What keeps rain out between an equipment cabinet and its lift-off lid, along the two side walls? That is this part.

Each side wall is 1,070 mm long and has a flange on top, 30 mm wide, flat but for the bend along its outer 4 mm. The lid has a matching flange, whose bend takes the outer 6 mm. Steel spacers, 12 mm in diameter and 4 mm high, are welded to the lid and set the gap when the screws are tight. There are two on each side, 175 mm either way from the middle and 19 mm in from the wall's outer face; an M6 screw passes through each. Separate strips seal the front and rear edges and butt against this one.

The lid comes off for battery service, so the seal must recover, and it must stay on the cabinet. It sees sun, rain and dust. Two per cabinet, 200 a year.

The gap is fixed at 4 mm by the spacers, so the seal needs a free height that they squeeze by a useful amount. I take closed-cell foam 6 mm thick: it is pressed by a third, follows an uneven sheet-metal flange, soaks up no water and springs back when the lid is lifted.

The strip covers the whole flange, 1,070 x 30 mm, so the front and rear strips can butt against its inner edge. It is cut flat from sheet and glued to the wall.

Two 13 mm holes let the spacers through with 0.5 mm all round, so they bear on steel and not on foam. They sit 4 mm off the strip's middle, which leaves 12.5 mm of foam on the weather side and 4.5 mm inside. The lid's bend takes the outer 6 mm, so 6.5 mm of those 12.5 mm are pressed by the full third.

CAD program (build123d, mm):

```python
"""Side gasket: x runs along the wall from its middle, y = 0 is the strip's middle line, 15 mm in from the wall's outer face, with +y to the weather; z = 0 lies on the wall's flange."""

import math
from functools import cache
from build123d import *

SIDES = (1, -1)
DECK_Y = 950
CAB_X = (1490, 2560)
CAB_FLANGE = 30
GASKET_T = 6
CAB_L = CAB_X[1] - CAB_X[0]
CAB_MID = sum(CAB_X) / 2
OPENING_Y = DECK_Y - CAB_FLANGE
LID_SCREWS = [(x, s * (DECK_Y - 19)) for x in (CAB_MID - 175, CAB_MID + 175) for s in SIDES]
HERE, CUT = Location(), Mode.SUBTRACT


def outline(*corners):
    """A face through corners (x, y) or (x, y, radius)."""
    runs = []
    for before, corner, after in zip((corners[-1], *corners), corners, (*corners[1:], corners[0])):
        point, radius = Vector(corner[:2]), corner[2] if len(corner) > 2 else 0
        back, on = (Vector(before[:2]) - point).normalized(), (Vector(after[:2]) - point).normalized()
        half = math.radians(back.get_angle(on)) / 2
        runs.append([point + back * (radius / math.tan(half)), point + (back + on).normalized() * (radius / math.sin(half) - radius), point + on * (radius / math.tan(half))] if radius else [point])
    edges = []
    for run, following in zip(runs, (*runs[1:], runs[0])):
        edges += [Edge.make_three_point_arc(*run)] if len(run) > 1 else []
        edges += [Edge.make_line(run[-1], following[0])] if (run[-1] - following[0]).length > 1e-6 else []
    return Face(Wire(edges))


def rectangle(width, height, radius=0, at=(0, 0)):
    return outline(*[(at[0] + a * width / 2, at[1] + b * height / 2, radius) for a, b in ((-1, -1), (1, -1), (1, 1), (-1, 1))])


def axis_of(at):
    return Plane(at).z_dir


def pad(face, start, end, at=HERE, mode=Mode.ADD):
    """Extrudes a sketch from start to end along the z axis of at."""
    extrude(at * Pos(0, 0, start) * face, end - start, dir=axis_of(at), mode=mode)


def holes(points, diameter, depth, at=HERE):
    """Holes that go down from the face at."""
    with Locations(*[at * Pos(*p) for p in points]):
        Cylinder(diameter / 2, depth, align=(Align.CENTER, Align.CENTER, Align.MAX), mode=CUT)


@cache
def make_gasket(along):
    with BuildPart() as part:
        pad(rectangle(CAB_L, CAB_FLANGE) if along else rectangle(CAB_FLANGE, 2 * OPENING_Y), 0, GASKET_T)
        if along:
            holes([(x - CAB_MID, y - DECK_Y + CAB_FLANGE / 2) for x, y in LID_SCREWS if y > 0], 13, GASKET_T, Pos(0, 0, GASKET_T))
    return part.part


result = make_gasket(True)
```
